- Two of these, one above and one below, hold a small syringe level and let it swivel as it turns a toy excavator. 10,000 a year.
- Datum: the middle between two upright posts of 4 mm diameter, 8 mm either side of the syringe's axis. The stand swivels on one post; the other holds the two plates together.
- The syringe's barrel is 10.8 mm in diameter. Its finger flange, 2 mm thick, 12 mm wide and 19 mm tall, sits 11 mm ahead of the datum and must be held by both plates.
- A cross wall 3 mm thick stands 5 mm behind the datum, with tenons 6.5 mm wide.
- The space between the plates is 13.7 mm.
- The syringe pushes back with 19 N and pulls forward with 7 N.
- It must come apart to change the syringe.

The flange is taller than the space between the plates, so its ends can stand in a slot in each plate. That holds the syringe both ways without glue or a clamp.

With 3 mm plywood the stack is 13.7 + 6 = 19.7 mm, just over the flange's 19 mm, so its ends stay inside the plates. Laser cutting places slot and bores together.

The slot is 2.3 x 12.3 mm. Ahead of it 2.85 mm of wood remains, which only sees the 7 N pull, about 1 MPa in bending. The 19 N push goes back into the body of the plate.

The plate is 25 mm wide round the two 4.2 mm bores, leaving 2.4 mm outside each, and narrows to 18 mm at the flange. A mortise of 3.25 x 6.75 mm takes the wall. There is also a 2.3 mm hole at the datum.

The part in CadQuery (millimetres):

```python
"""Stand plate."""

import cadquery as cq

T = 3  # birch plywood
FIT = 0.25  # play of a mortise; the wall stays unglued, so that the stand comes apart
GAP = 0.3
CUT = 0.1  # how far a cut edge may stray
SLOT, TENON, CORNER = T + FIT, 6.5, 2
SMALL_HOLE = 2 + GAP
BUSH_D = 4
BORE = BUSH_D + 2 * CUT  # for the 4 mm posts
SLAVE_FLANGE_W = 12  # finger flange of the syringe used; other makes may differ
FLANGE_T = 2
FLANGE_SLOT = FLANGE_T + GAP
HEAD_L, HEAD_W = 8, 18
STAND_OFFSET = 8
STAND_BACK, STAND_FRONT, STAND_W = -9, 5, 25
STAND_WALL, STAND_FLANGE = -5, 11
RIGHT = (False, True, True)

head = (
    cq.Workplane("XY", origin=(STAND_BACK, 0, 0))
    .box(STAND_FLANGE + HEAD_L / 2 - STAND_BACK, HEAD_W, T, centered=RIGHT)
    .edges("|Z")
    .fillet(CORNER)
)

plate = (
    cq.Workplane("XY", origin=(STAND_BACK, 0, 0))
    .box(STAND_FRONT - STAND_BACK, STAND_W, T, centered=RIGHT)
    .edges("|Z")
    .fillet(CORNER)
    .union(head)
    .faces(">Z")
    .workplane(origin=(0, 0, 0))
    .moveTo(STAND_FLANGE, 0)
    .rect(FLANGE_SLOT, SLAVE_FLANGE_W + GAP)
    .cutThruAll()
    .moveTo(STAND_WALL, 0)
    .rect(SLOT, TENON + FIT)
    .cutThruAll()
    .pushPoints([(0, 0)])
    .hole(SMALL_HOLE)
    .pushPoints([(0, -STAND_OFFSET), (0, STAND_OFFSET)])
    .hole(BORE)
)

result = plate
```
